Twelve thin fibre leads enter a tubular shell that is then filled with liquid epoxy. This part spaces the leads at the shell's mouth and keeps the epoxy in.

- Leads: 1.6 mm diameter, parallel to the shell's axis, in six pairs. The two leads of a pair lie side by side.
- Seat in the shell: 9.6 mm diameter, 3 mm deep, ending on a shoulder with an 8.6 mm opening. All leads must pass through that opening.
- The shell is flame-retardant PC-ABS, and the part is bonded into it.
- The cured epoxy carries all cable pull; the part carries none.
- 20,000 a year, for indoor use.

A plain disc does this: 9.5 mm in diameter and 3 mm thick, so it fills the seat flush. It is moulded in the same flame-retardant PC-ABS as the shell, so one adhesive suits both.

The twelve holes are 1.7 mm, which leaves 0.05 mm a side round each lead and little gap for epoxy. They sit on a four-by-four grid at 2 mm pitch with the corners left out, which keeps pairs side by side. The outermost hole edges lie on an 8.0 mm circle, inside the 8.6 mm opening. One ring of twelve at the same pitch would need 9.4 mm.

The price is a web of only 0.3 mm at the narrowest point between holes. Twelve core pins form the holes, and filling round them needs a moulding trial.

CAD program (CadQuery, mm):

```python
"""Organiser. The shell's axis is y; its mouth and the disc's outer face are at y = 15, and +y runs into the shell."""

import cadquery as cq

SIDES = (-1, 1)
SHELL_Y = 15
ORGANISER_D = 9.5
ORGANISER_L = 3
LEG_HOLE = 1.7
HOLE_PITCH = 2
CELLS = [(-1, -0.5), (-1, 0.5), (0, -1.5), (0, 1.5), (1, 0.5), (1, -0.5)]  # each pair's place in the bundle, in hole pitches
HOLES = [((x + side / 2) * HOLE_PITCH, z * HOLE_PITCH) for x, z in CELLS for side in SIDES]


def across(y):
    """The section plane at y: z is up, and its normal points into the shell."""
    return cq.Plane(origin=(0, y, 0), xDir=(-1, 0, 0), normal=(0, 1, 0))


organiser = (
    cq.Workplane(across(SHELL_Y))
    .circle(ORGANISER_D / 2)
    .pushPoints(HOLES)
    .circle(LEG_HOLE / 2)
    .extrude(ORGANISER_L)
)

result = organiser
```
